- Needed: 200,000 a year, for the back of a round floor robot. It lets out the fan's air, about 1.5 l/s, keeps fingers out and carries the charging socket.
- Datum: body axis and floor; the back is +y.
- Shell: outer radius 114.8 at height 18.5, leaning in by 1 degree, 1.8 mm thick. Its opening runs from height 18.5 to 45.2 and is 85.4 mm wide at the foot, 84.4 at the top.
- Base: rim from radius 110.7 to 112.5, top at height 22. Two ribs, 67 and 113 degrees round from +x, end at radius 111.
- Socket: M6 x 0.5 barrel, 7 mm long, flange 8.2 mm across, nut 8 x 2 mm. Axis along y at x = 31, height 32; flange seat at y = 107.
- The shell comes down last and may close over the piece. No screws.

The shell closes over this piece anyway, so the shell can hold it. Flanges 1.4 mm thick reach 4 mm past each side, behind the skirt. They stand on the base's rim, with the ribs behind them, and the skirt shuts them in.

It is moulded in ABS. The face is 84 mm wide and follows the shell's curve, with a wall of about 2 mm. Thirty slots, 7.4 x 2.2 mm, stand in two rows and open about 457 mm². At 1.5 l/s the air leaves at 3.3 m/s, while 2.2 mm keeps fingers out. The bars between the slots are 1.8 mm wide.

All slots run parallel to y, not radially, so the mould opens along them without slides. The socket's seat is sunk along the same line: a recess 9.2 mm wide at its floor, a 6.2 mm hole and 1.8 mm of wall for the nut to clamp. The slots stop short of it.

The part in build123d (millimetres):

```python
"""Exhaust grille."""

import functools
from math import radians, tan
from build123d import *

WALL, THIN = 1.8, 1.4
DRAFT, FINE_DRAFT = 1.0, 0.6
SKIRT_R = 114.8
SKIRT_Z = 18.5
DECK_Z = 60
GRILLE_HALF, GRILLE_Z, JACK_X, JACK_Y, JACK_Z = 42, 45, 31, 107, 32
RIM_Z = 22


def lean(height, angle=DRAFT):
    return height * tan(radians(angle))


def profile(points, plane=Plane.XY):
    """A polygon; a third number at a corner is its radius."""
    with BuildSketch() as s:
        Polygon(*[p[:2] for p in points], align=None)
        for x, y, radius in (p for p in points if len(p) > 2):
            fillet(s.vertices().sort_by_distance((x, y, 0))[0], radius)
    return plane * s.sketch


def slab(x0, x1, y0, y1, radius=0):
    with BuildSketch() as s:
        with Locations(((x0 + x1) / 2, (y0 + y1) / 2)):
            RectangleRounded(abs(x1 - x0), abs(y1 - y0), radius) if radius else Rectangle(abs(x1 - x0), abs(y1 - y0))
    return s.sketch


def turned(points, at=((0, 0),), mode=Mode.ADD, arc=360, middle=(180,)):
    """Revolves a section (radius, height) about upright axes; an arc of it lies about each angle of middle."""
    solid = revolve(profile(points, Plane.XZ), Axis.Z, arc, mode=Mode.PRIVATE)
    add([Pos(*p) * Rot(Z=a - arc / 2) * solid for p in at for a in middle], mode=mode)


def prism(sketches, z0, z1, draft=DRAFT, mode=Mode.ADD):
    """Extrudes a sketch, or a list of them, from z0 up or down to z1, narrowing by the draft."""
    faces = [f for sketch in (sketches if isinstance(sketches, list) else [sketches]) for f in sketch.faces()]
    solids = [extrude(f if f.normal_at().Z > 0 else -f, abs(z1 - z0), taper=draft, mode=Mode.PRIVATE) for f in faces]
    add([Pos(Z=z0) * (s if s.center().Z * (z1 - z0) > 0 else s.mirror(Plane.XY)) for s in solids], mode=mode)


def posts(at, d, z0, z1, draft=FINE_DRAFT, mode=Mode.ADD):
    """Round posts or cored holes that rise or hang from z0, of diameter d at their tip z1."""
    turned([(0, z0), (d / 2 + lean(abs(z1 - z0), draft), z0), (d / 2, z1), (0, z1)], at, mode)


GRILLE_R = SKIRT_R - lean(GRILLE_Z - SKIRT_Z) + 0.1
GRILLE_FLANGE_R = GRILLE_R - WALL - 0.25


@functools.cache
def make_exhaust_grille():
    with BuildPart() as p:
        turned([(GRILLE_R - WALL, SKIRT_Z), (GRILLE_R, SKIRT_Z), (GRILLE_R, GRILLE_Z), (GRILLE_R - WALL, GRILLE_Z)], arc=60, middle=(90,))
        turned([(GRILLE_FLANGE_R, RIM_Z), (GRILLE_R - WALL, RIM_Z), (GRILLE_R - WALL, GRILLE_Z - 1), (GRILLE_FLANGE_R, GRILLE_Z - 1)], arc=60, middle=(90,))
        prism(slab(-GRILLE_HALF, GRILLE_HALF, 0, 130), 0, DECK_Z, 0, Mode.INTERSECT)
        # Flanges behind the skirt stand on the base's rim
        with BuildPart():
            turned([(GRILLE_FLANGE_R - THIN, RIM_Z), (GRILLE_FLANGE_R, RIM_Z), (GRILLE_FLANGE_R, GRILLE_Z - 1), (GRILLE_FLANGE_R - THIN, GRILLE_Z - 1)], arc=60, middle=(90,))
            prism(slab(-GRILLE_HALF - 4, GRILLE_HALF + 4, 0, 130), 0, DECK_Z, 0, Mode.INTERSECT)
            prism(slab(-GRILLE_HALF + 2, GRILLE_HALF - 2, 0, 130), 0, DECK_Z, 0, Mode.SUBTRACT)
        # Sunk seat for the charging socket
        seat = Plane((JACK_X, JACK_Y, JACK_Z), z_dir=(0, 1, 0))
        with BuildPart():
            with Locations(seat):
                with Locations((0, 0, -WALL)):
                    Cone(6.2, 6.4, 10, align=(Align.CENTER, Align.CENTER, Align.MIN))
            posts([(0, 0)], 2 * GRILLE_R - WALL, 0, DECK_Z, 0, Mode.INTERSECT)
        with Locations(seat):
            Cone(4.6, 4.8, 10, align=(Align.CENTER, Align.CENTER, Align.MIN), mode=Mode.SUBTRACT)
            Cylinder(3.1, 10, mode=Mode.SUBTRACT)
        with BuildSketch(Plane.XZ.offset(-100)):
            with Locations(*[(x, z) for x in range(-36, 21, 4) for z in (28.5, 37.5)]):
                SlotOverall(7.4, 2.2, rotation=90)
        extrude(amount=-20, mode=Mode.SUBTRACT)
    return p.part


result = make_exhaust_grille()
```
